Each drive wheel of an indoor tugger is turned by an ISO 606 06B-1 chain from a 13-tooth sprocket at 150 rpm. The wheel must turn at 75 rpm. Design the sprocket on the wheel.

Datum: the hub's inboard face.
- The hub has a 46.98 mm bore and six 5.5 mm through holes on a 59 mm circle, for M5 screws that enter from the wheel's outer side.
- The inner bearing's outer ring (47 mm outside, 38.4 mm inside) lies 3 mm inside the bore. The sprocket must keep it from walking out.
- A fixed 26 mm spacer passes through the middle.
- The chain's centreline is 15.65 mm inboard of the datum.
- A sheet cover stands between chain and wheel, 5 to 6.2 mm inboard, with a 72 mm hole.
- Peak torque 40 N m, both ways.
- 600 a year.

Half the speed from 13 teeth means 26, a pitch circle of 79 mm and a peak chain pull of 40 / 0.0395 = 1.0 kN. I use C45, turned as a blank and then milled with the ISO 606 tooth form. The teeth are 5.3 mm wide and relieved on both sides to lead into the chain.

The chain runs well inboard of the wheel, so a body 13 mm long carries the teeth out to its line. The body is 68 mm across: 2 mm clear of the cover's hole all round, and inside the chain's link plates. It holds the six M5 threads, so no nuts are needed behind the teeth.

A 46.92 mm spigot centres the sprocket in the hub's own bore. It ends 0.2 mm short of the bearing, which retains the outer ring without squeezing it. The 41 mm bore clears the inner ring and the fixed spacer.

The part in CadQuery (millimetres):

```python
"""Wheel sprocket."""

from math import acos, atan2, cos, hypot, pi, radians, sin
import cadquery as cq

WHEEL_BEARING = (20, 47, 14, 28.6)
SPACER = 8
WHEEL_W = 50
DISH = 8
HUB_WEB = 3
HUB_SCREW_R = 29.5
HUB_SCREWS = 6
BEARING_TOP = WHEEL_W - DISH - HUB_WEB
BEARING_FOOT = BEARING_TOP - 2 * WHEEL_BEARING[2] - SPACER
PITCH = 9.525
TOOTH_W = 5.3
SEAT_R = 3.3
WHEEL_TEETH = 26
TIP_D, FLANK_R, TOOTH_RELIEF = 82.5, 32, (1, 4)  # the middle of ISO 606's tooth forms
SPROCKET_BODY = 13
SPROCKET_BODY_D = 68
SPROCKET_SPIGOT_D = WHEEL_BEARING[1] - 0.08


def pitch_r(teeth):
    return PITCH / 2 / sin(pi / teeth)


def sprocket_outline(teeth):
    """ISO 606 tooth gaps, the first on +x: a roller seat, and two flanks that run on from it to just outside the blank."""
    r, rim, flank, step = pitch_r(teeth), TIP_D / 2 + 0.1, FLANK_R, 2 * pi / teeth
    seating = radians((130 - 90 / teeth) / 2)
    root, centre = [(r - reach * cos(seating), reach * sin(seating)) for reach in (SEAT_R, SEAT_R + flank)]
    reach = hypot(*centre)
    tip_angle = atan2(centre[1], centre[0]) - acos((rim**2 + reach**2 - flank**2) / (2 * rim * reach))
    tip = (rim * cos(tip_angle), rim * sin(tip_angle))
    middle_angle = atan2((root[1] + tip[1]) / 2 - centre[1], (root[0] + tip[0]) / 2 - centre[0])
    middle = (centre[0] + flank * cos(middle_angle), centre[1] + flank * sin(middle_angle))

    def at(p, side, gap):
        x, y, turn = p[0], side * p[1], gap * step
        return (x * cos(turn) - y * sin(turn), x * sin(turn) + y * cos(turn))

    sketch = cq.Workplane("XY").moveTo(*at(tip, -1, 0))
    for k in range(teeth):
        if k:
            sketch = sketch.lineTo(*at(tip, -1, k))
        sketch = (
            sketch.threePointArc(at(middle, -1, k), at(root, -1, k))
            .threePointArc(at((r - SEAT_R, 0), 1, k), at(root, 1, k))
            .threePointArc(at(middle, 1, k), at(tip, 1, k))
        )
    return sketch.close()


def tooth_section(foot):
    """Half section of a sprocket's rim from z = foot up, relieved on both sides to lead into the chain."""
    rim, (side, height) = TIP_D / 2, TOOTH_RELIEF
    return [(rim - height, foot), (rim, foot + side), (rim, foot + TOOTH_W - side), (rim - height, foot + TOOTH_W)]


def wheel_sprocket_blank():
    """Its spigot centres in the hub and keeps the inner bearing in."""
    bore, spigot, body = 41 / 2, SPROCKET_SPIGOT_D / 2, SPROCKET_BODY_D / 2
    top, foot, chamfer = BEARING_FOOT - 0.2, -SPROCKET_BODY - TOOTH_W, 0.5
    section = [
        (bore, foot + chamfer),
        (bore + chamfer, foot),
        *tooth_section(foot),
        (body, -SPROCKET_BODY),
        (body, -chamfer),
        (body - chamfer, 0),
        (spigot, 0),
        (spigot, top - chamfer),
        (spigot - chamfer, top),
        (bore, top),
    ]
    return cq.Workplane("XZ").polyline(section).close().revolve(360, (0, 0, 0), (0, 1, 0))


screw_holes = cq.Workplane("XY").polarArray(HUB_SCREW_R, 0, 360, HUB_SCREWS).circle(5 / 2).extrude(-30)

result = (
    wheel_sprocket_blank()
    .intersect(sprocket_outline(WHEEL_TEETH).extrude(WHEEL_W, both=True))
    .cut(screw_holes)
)
```
